We need the piece that joins two front castors and two floor jacks to the base beam of a mobile patient table. Datum: the middle of the line between the castors, on the beam's top face; x points forward.

- Beam: 140 mm wide with 10 mm corner radii, ending at x = 32.
- Castors: M12 stems from below at (0, ±141).
- Floor jacks: 52 mm heads against the underside at (−80, ±112), each with four M6 threads on a 36 mm circle, at 0, 90, 180 and 270°. Their screws go in from above, with heads 6 mm high.
- Cover: its roof is 19 mm above the datum, and its walls leave 60 mm round each castor axis.
- A 40 mm wide steel tab stands against the front at x = 67. Two M4 threads at y = ±10 are tapped through it after welding, and the tap runs out behind it.

Each jack pushes up with 3.5 kN at worst. Indoors, wet-wiped. 150 a year.

The cover decides the thickness. Under its 19 mm roof, 6 mm screw heads leave 13 mm, so I take 12 mm S355. That also gives the castor stems a thread one diameter long.

The jacks sit 52 mm outside the flat of the beam's top. There 3.5 kN × 52 mm = 182 N·m bends the plate. It is 160 mm wide, but each jack stands only 34 mm from its rear edge, so the push does not reach the full width. Spread at 45° from the jack's head it takes 34 + 26 + 52 = 112 mm, which is 68 MPa, a fifth of the steel's yield strength.

The plate is laser-cut and welded onto the beam. Its outline runs round the loads: 46 mm radii about the castors and 28 mm ones behind the jacks. A 40 mm wide nose reaches forward to the tab, with two 4 mm radius notches where the tap comes through.

The M12 threads and the 6.6 mm jack holes are made in a jig after welding, so weld distortion does not move them.

The part in CadQuery (millimetres):

```python
"""Foot plate."""

import math
import cadquery as cq

SKIRT_Z = 20
SHELL_WALL = 3
SHELL_DRAFT = 4
FOOT_SCREW_Y, FOOT_SCREW_Z = 10, 110
COVER_TAB, COVER_TAB_TOP = (40, 20, 5), 4.5  # behind the two screws in the cover's front wall
TAP_RELIEF_R = 4  # notches in the foot plate, where the tap runs out behind the tab
FOOT_FRONT = 1180
DECK_PLATE_T = 12
FRONT_CASTOR = (1098, 141)
CASTOR_STEM = 12
FRONT_LOCK = (1018, 112)
LOCK_PCD = 36
SIDES = (-1, 1)  # near, far


def tan(degrees):
    return math.tan(math.radians(degrees))


def polar(radius, degrees, centre=(0, 0)):
    return (centre[0] + radius * math.cos(math.radians(degrees)), centre[1] + radius * math.sin(math.radians(degrees)))


def band(circles):
    """The arcs of a band round the circles: (centre, radius, first angle, last angle) of each."""
    normals = []
    for (ax, ay, ar), (bx, by, br) in zip(circles, circles[1:] + circles[:1]):
        normals.append(math.degrees(math.atan2(by - ay, bx - ax) - math.acos((ar - br) / math.hypot(bx - ax, by - ay))))
    return [((x, y), r, normals[k - 1], normals[k - 1] + (normals[k] - normals[k - 1]) % 360) for k, (x, y, r) in enumerate(circles)]


def band_outline(circles):
    arcs = [[polar(r, angle, centre) for angle in (a, (a + b) / 2, b)] for centre, r, a, b in band(circles)]
    outline = cq.Workplane("XY").moveTo(*arcs[-1][2])
    for start, middle, end in arcs:
        outline = outline.lineTo(*start).threePointArc(middle, end)
    return outline.close()


def both_sides(far):
    """Circles of the far side, from front to rear, with their mirror images."""
    return [(x, -y, r) for x, y, r in reversed(far)] + list(far)


FOOT_FACE = cq.Plane(
    origin=(FOOT_FRONT - (FOOT_SCREW_Z - SKIRT_Z) * tan(SHELL_DRAFT), 0, FOOT_SCREW_Z),
    xDir=(0, 1, 0),
    normal=(1, 0, tan(SHELL_DRAFT)),
)
LOCK_SCREWS = [polar(LOCK_PCD / 2, 90 * k) for k in range(4)]
TAB_FACE = -SHELL_WALL - 0.15 - COVER_TAB[2]  # the tab's rear face; its front corners bear on the cover's front wall, which is slightly crowned

nose = FOOT_FACE.toWorldCoords((0, COVER_TAB_TOP, TAB_FACE)).x - FRONT_CASTOR[0]
plate = (
    band_outline(both_sides([(0, FRONT_CASTOR[1], 46), (FRONT_LOCK[0] - FRONT_CASTOR[0] - 6, FRONT_LOCK[1] - 8, 28)]))
    .extrude(DECK_PLATE_T)
    .union(cq.Workplane("XY").box(nose, COVER_TAB[0], DECK_PLATE_T, centered=(False, True, False)))
    .faces(">Z")
    .workplane(origin=(0, 0, DECK_PLATE_T))
    .pushPoints([(nose, s * FOOT_SCREW_Y) for s in SIDES])
    .hole(2 * TAP_RELIEF_R)
    .pushPoints([(0, s * FRONT_CASTOR[1]) for s in SIDES])
    .hole(CASTOR_STEM)
    .pushPoints([(FRONT_LOCK[0] - FRONT_CASTOR[0] + x, s * FRONT_LOCK[1] + y) for s in SIDES for x, y in LOCK_SCREWS])
    .hole(6.6)
)

result = plate
```
